The open steel hull of a small outdoor tracked robot needs a removable cover over the gearboxes and control box at its rear, to shed rain and mud and to bear a hand leaning on it with 200 N; 100 are needed a year. Measured forward from the rear wall's outer face and up from the hull's underside, the side walls (520 mm over their outsides) have level rims at height 213 that end about 120 mm forward, and from there their edges fall straight to height 162 at the rear wall. Captive M6 nuts sit in the rims 134 mm forward and 245 mm either side of the middle, and in the rear wall at height 145 and 70 mm either side; the rims must stay free from 180 mm forward, and a 36 mm wide aerial stands on the rear wall at height 112, 72 mm right of the middle.

One sheet can follow the rims, the slope and the rear wall, so the cover is a single 3 mm S235 blank, laser cut with its four holes and bent twice. It is powder coated against the weather.

- It is 520 mm wide, so it lies over both walls and water runs off outside them.
- A 27 mm flat rests on the rims and takes two screws. It ends 145 mm forward, clear of the payload's part of the rims.
- A 28 mm lip hangs over the rear wall and takes the other two. It ends at height 134, 4 mm above the aerial.
- All four holes are 9 mm, which gives the M6 screws 1.5 mm each way, with 18 mm washers under their heads. The usual 6.6 mm would leave only 0.3 mm each way, which is too little for the bends' tolerance: half a degree at the upper bend moves the lip by 128 × sin 0.5° = 1.1 mm.

Even as a flat strip 128 mm wide, without help from its bends, the slope takes 200 N in the middle of a 514 mm span at 25,700 / 193 = 133 MPa.

CAD program (CadQuery, mm):

```python
"""Deck. x runs to the rear, and the rear wall's outer face is at x = TAIL_X; y runs to the right from the middle, and z up from the hull's underside."""

import cadquery as cq

DECK_HOLE = 9  # for M6 under 18 mm washers, with room for the bends' tolerance
SHEET, BEND_R = 3, 3
HULL_HALF = 260
HULL_DEPTH = 213
TAIL_X = 433
TAIL_Z = 162
DECK_X, DECK_FLAT, DECK_LIP = 315, 27, 28
DECK_TOP_SCREW, DECK_LIP_SCREW = (299, HULL_HALF - 15), (70, 145)  # (x, y) and (y, z)


def bent_sheet(corners):
    """Bent sheet across the hull, one face of which runs through the (x, z) corners, with the metal on their left and every bend to the right."""
    points = [cq.Vector(*c) for c in corners]
    ways = [(b - a).normalized() for a, b in zip(points, points[1:])]
    lefts = [cq.Vector(-w.y, w.x) for w in ways]
    mitres = [lefts[0], *[(a + b) * (1 / (1 + a.dot(b))) for a, b in zip(lefts, lefts[1:])], lefts[-1]]
    backs = [p + m * SHEET for p, m in zip(points, mitres)]
    sheet = (
        cq.Workplane("XZ", origin=(0, HULL_HALF, 0))
        .polyline([(p.x, p.y) for p in points + backs[::-1]])
        .close()
        .extrude(2 * HULL_HALF)
    )
    for inner, outer in zip(points[1:-1], backs[1:-1]):
        sheet = sheet.edges(cq.selectors.NearestToPointSelector((inner.x, 0, inner.y))).fillet(BEND_R)
        sheet = sheet.edges(cq.selectors.NearestToPointSelector((outer.x, 0, outer.y))).fillet(BEND_R + SHEET)
    return sheet


DECK_LINE = [(DECK_X - DECK_FLAT, HULL_DEPTH), (DECK_X, HULL_DEPTH), (TAIL_X, TAIL_Z), (TAIL_X, TAIL_Z - DECK_LIP)]
TAIL_NUTS = [(side * DECK_LIP_SCREW[0], DECK_LIP_SCREW[1]) for side in (-1, 1)]


def make_deck():
    top_holes = (
        cq.Workplane("XY", origin=(0, 0, HULL_DEPTH))
        .pushPoints([(DECK_TOP_SCREW[0], side * DECK_TOP_SCREW[1]) for side in (-1, 1)])
        .circle(DECK_HOLE / 2)
        .extrude(SHEET)
    )
    lip_holes = (
        cq.Workplane("YZ", origin=(TAIL_X, 0, 0))
        .pushPoints(TAIL_NUTS)
        .circle(DECK_HOLE / 2)
        .extrude(SHEET)
    )
    return bent_sheet(DECK_LINE).cut(top_holes).cut(lip_holes)


result = make_deck()
```
